A rocker switch on a rack power unit feeds nine servers, and a passing hand must not press it. This piece shields one such switch and still lets a finger in.
- The switch's bezel is 32 × 17.2 mm and stands 1.5 mm proud of the panel.
- Its raised end reaches 5.6 mm off the panel.
- Two M3 screws, 43 mm apart on the bezel's long axis, hold the switch from the front and may hold the guard too.
- Room on the panel, centred on the switch: 66 mm along it and 31 mm across.
- It must stand an 80 N push of a thumb on its edge.
- It must be earthed through the panel.
- 8,000 a year.

I fold a channel from 1.5 mm galvanised steel, 54.5 × 26 mm, with a lip 13 mm high along each long side. The lips stand about 7 mm beyond the rocker's highest point, and the 23 mm between them admits a finger. The ends stay open, so a thin cord drawn lengthwise could still get in.

The web has a window 0.3 mm larger than the bezel and lies flush with it. Two holes let the switch's own screws clamp the guard, so it needs no fastener of its own. Its back keeps bare zinc, to earth on the panel.

The push on a lip bends the web beside the window, where two ends of 11 mm remain: 80 N × 12.25 mm over 8.3 mm³ is about 120 MPa, and about 170 MPa on the line through the screw holes. That is why the web runs well past the window at both ends. The lips' corners are rounded to 1.5 mm for the hand. A progressive die makes it.

The part in CadQuery (millimetres):

```python
"""Guard."""

import cadquery as cq

BREAKER_SCREWS = 43
BEZEL = (32, 17.2)
SNUG = 0.3
GUARD, GUARD_SHEET, GUARD_R, GUARD_CORNER = (54.5, 26, 13), 1.5, 1.2, 1.5  # a lip bears a thumb's push of 80 N
CLEAR_M3 = 3.4


def breaker_cutout(depth):
    return (
        cq.Workplane("XY")
        .rect(BEZEL[0] + SNUG, BEZEL[1] + SNUG)
        .pushPoints([(-BREAKER_SCREWS / 2, 0), (BREAKER_SCREWS / 2, 0)])
        .circle(CLEAR_M3 / 2)
        .extrude(depth)
    )


length, height, lip = GUARD
inside = (
    cq.Workplane("XY", origin=(0, 0, GUARD_SHEET))
    .box(length, height - 2 * GUARD_SHEET, lip - GUARD_SHEET, centered=(True, True, False))
    .edges("|X and <Z")
    .fillet(GUARD_R)
)
part = (
    cq.Workplane("XY")
    .box(length, height, lip, centered=(True, True, False))
    .edges("|X and <Z")
    .fillet(GUARD_R + GUARD_SHEET)
    .cut(inside)
    .edges("|Y and >Z")
    .fillet(GUARD_CORNER)
    .cut(breaker_cutout(GUARD_SHEET))
)

result = part
```
